A 60 mm piston with a polyurethane seal runs in this tube, the cylinder of a robot's shoulder balancer. The tube stands between two heads, each with a bore of 72 mm diameter and 14 mm depth; the floors of these bores are 270 mm apart, and four tie rods press the heads onto the tube's ends with 152 kN in all. Oil inside reaches 232 bar, and a disc bursts at 330; no oil may leak past the ends. The tie rods leave a free circle of 81 mm between them. 200 a year, for dusty halls.

Drawn S355 tube needs turning only at its ends, and honing in its 60 mm bore for the seal.

With 75 mm outside, 232 bar gives 106 MPa round the wall, and 3 mm stay free to the tie rods. Each end is turned down to 71.94 mm over 16 mm, 2 mm more than the heads' depth, so the tube bears on its end faces and not on its shoulders.

An O-ring groove, 3.4 mm wide and 68 mm at its floor, lies 5 mm from each end. It is the weakest section. There the oil gives 186 MPa round the wall and the tie rods 189 MPa along it. Taken together, with no relief from the oil pushing the heads apart, that is 325 MPa against a yield of 355. At the disc's 330 bar the stress round the wall is 265 MPa, but the oil then takes about 58 kN off the tube's ends, and the sum stays near 340. The margin is narrow, so the groove is no deeper than its 2.5 mm ring needs. It has no room for a back-up ring, and the gap between tube and head is 0.03 to 0.045 mm all round. At 232 bar a ring of the usual 70 Shore can creep into that gap, so the ring must be of 90 Shore.

The part in CadQuery (millimetres):

```python
"""Balancer tube."""

import cadquery as cq

LEAD = 1

CYLINDER_BORE = 60
CYLINDER_D = 75
CYLINDER_END = 72
CYLINDER_LONG = 270
HEAD_SOCKET = 14

bore_r = CYLINDER_BORE / 2
end_r = (CYLINDER_END - 0.06) / 2
shoulder = HEAD_SOCKET + 2

# Ends are chamfered; the low shoulders stay square.
CYLINDER = [
    (end_r - LEAD, 0),
    (end_r, LEAD),
    (end_r, shoulder),
    (CYLINDER_D / 2, shoulder),
    (CYLINDER_D / 2, CYLINDER_LONG - shoulder),
    (end_r, CYLINDER_LONG - shoulder),
    (end_r, CYLINDER_LONG - LEAD),
    (end_r - LEAD, CYLINDER_LONG),
    (bore_r + LEAD, CYLINDER_LONG),
    (bore_r, CYLINDER_LONG - LEAD),
    (bore_r, LEAD),
    (bore_r + LEAD, 0),
]
CYLINDER_GROOVES = [(68, z, 3.4) for z in (5, CYLINDER_LONG - 8.4)]  # d, at, wide

piece = cq.Workplane("XZ").polyline(CYLINDER).close().revolve(360, (0, 0, 0), (0, 1, 0))

for d, at, wide in CYLINDER_GROOVES:
    groove = cq.Workplane("XY", origin=(0, 0, at)).circle(d / 2 + 5.5).circle(d / 2).extrude(wide)
    piece = piece.cut(groove)

result = piece
```
